A suction pad hangs on an upright stem that slides in a sleeve. A coil spring round the stem carries the pad. This piece passes the spring's force to the stem and ends the downward stroke. The datum is the stem's shoulder.

- The stem is 16 mm in diameter below the shoulder and M12 above it. An M12 nut, 18 mm across flats, holds the piece down on the shoulder.
- The spring is 30 mm outside with 4 mm wire. It stands in a pocket of 31 mm bore, whose floor lies 86 mm below the shoulder at rest and has an 18 mm hole for the stem.
- The stem must stop after 25 mm of downward travel.
- Spring force 230 N at rest and 580 N at the stop. A pad held fast may pull with 3 kN.
- The spring must not buckle or rub on the stem.
- 72 a year, in a dry workshop.

I put seat and stop in one turned piece: a flange for the spring and a skirt inside it. A separate stop tube could be left out at assembly.

The flange is 30 mm across, like the spring, and 4 mm thick. Its 12.5 mm hole passes the M12 thread but not the 16 mm stem, so the nut clamps it on the shoulder.

The skirt is 86 - 25 = 61 mm long, so it lands on the pocket's floor after exactly 25 mm. Its 21 mm outside guides the spring, which is 22 mm inside, and its 16.5 mm bore clears the stem. On the floor it bears between 18 and 21 mm, 92 mm², so 3 kN gives 33 MPa.

Free-cutting steel suits the long bore, because the chips break. The piece is drilled, bored and turned from bar, parted off, faced and zinc plated.

CAD program (FreeCAD, mm):

```python
"""Spring cap. Seats the spring; after 25 mm of downward travel, its skirt lands on the pocket's floor."""

import FreeCAD as App
import Part
from FreeCAD import Vector

SLEEVE_TOP = 307
POCKET_H = 52
FLOAT_DOWN = 25
STEM_SHOULDER = 341
STEM_HOLE = 12.5
STOP_D = 21
STOP_BORE = 16.5
SPRING_CAP_T = 4
SPRING_OD = 30
POCKET_Z = SLEEVE_TOP - POCKET_H
UPPER_FITTED = STEM_SHOULDER - POCKET_Z
SKIRT_L = UPPER_FITTED - FLOAT_DOWN

CAP_PROFILE = [
    (STOP_BORE / 2, -SKIRT_L), (STOP_D / 2, -SKIRT_L), (STOP_D / 2, 0), (SPRING_OD / 2, 0), (SPRING_OD / 2, SPRING_CAP_T),
    (STEM_HOLE / 2, SPRING_CAP_T), (STEM_HOLE / 2, 0), (STOP_BORE / 2, 0)]

points = [Vector(r, 0, z) for r, z in CAP_PROFILE]
profile = Part.Face(Part.makePolygon(points + points[:1]))

result = profile.revolve(Vector(0, 0, 0), Vector(0, 0, 1), 360)
Part.show(result)
```
